- Lid and cooler of a speed controller's case on a drone arm, under the propeller's airflow.
- Datum: the inner end of the case, on its centre line. The case is open on top; its rim is 87.5 x 37.5 mm outside and 84 x 34 mm inside.
- Controller: a potted block of 50 x 30 mm, bonded to the underside with its middle at 44 mm.
- Screws: four M2.5, from below, at 15 and 73 mm along and 12.7 mm to each side. They reach 4.5 mm above the case's rim.
- On top: a bonded label plate, 32 x 29 mm.
- Current: 13 A in hover, 47 A at full throttle, at 44.4 V.
- Rain, dust and air up to 40 °C. We need 1,600 a year.

Fins that run one way make this a job for an extrusion, and 6063 extrudes thin fins well. The base is 36 mm wide, just inside the rim's outer edge, and the sides lean in to 31 mm at the top.

Six grooves, 2.2 mm wide and 3.5 apart, leave fins of 1.3 mm. They more than double the top's surface. Their round floors stop 2 mm above the underside, so the heat of the 30 mm wide controller can spread. The grooves keep to the middle 20 mm. The solid bands beside them hold the four M2.5 threads, and at 5.5 mm total height the 4.5 mm of screw stays inside.

Each length is sawn at 45° at both ends: 87 mm below, 76 above. That opens the grooves to the air along the arm and leaves no upright edge to catch. Black anodising follows drilling and tapping.

The model, in CadQuery:

```python
"""Heat sink."""

import math
import cadquery as cq

ESC = (360, 448)
ESC_SCREWS = tuple((r, y) for r in (375, 433) for y in (-12.7, 12.7))
SINK_W, SINK_TOP_W, SINK_H, SINK_BASE, SINK_MITRE = 36, 31, 5.5, 2, 45
SINK_GAPS, SINK_GAP, SINK_PITCH = 6, 2.2, 3.5

ESC_L = ESC[1] - ESC[0]

SINK_END = 0.5

slope = SINK_H * math.tan(math.radians(SINK_MITRE))
section = [(-SINK_W / 2, 0), (SINK_W / 2, 0), (SINK_TOP_W / 2, SINK_H), (-SINK_TOP_W / 2, SINK_H)]
side = [(SINK_END, 0), (ESC_L - SINK_END, 0), (ESC_L - SINK_END - slope, SINK_H), (SINK_END + slope, SINK_H)]

gaps = (
    cq.Workplane("YZ", origin=(0, 0, SINK_BASE + SINK_H))
    .rarray(SINK_PITCH, 1, SINK_GAPS, 1)
    .slot2D(2 * SINK_H, SINK_GAP, 90)
    .extrude(ESC_L)
)
screws = (
    cq.Workplane("XY")
    .pushPoints([(r - ESC[0], y) for r, y in ESC_SCREWS])
    .circle(2.5 / 2)
    .extrude(SINK_H)
)

result = (
    cq.Workplane("YZ")
    .polyline(section)
    .close()
    .extrude(ESC_L)
    .intersect(cq.Workplane("XZ").polyline(side).close().extrude(SINK_W, both=True))
    .cut(gaps)
    .cut(screws)
)
```
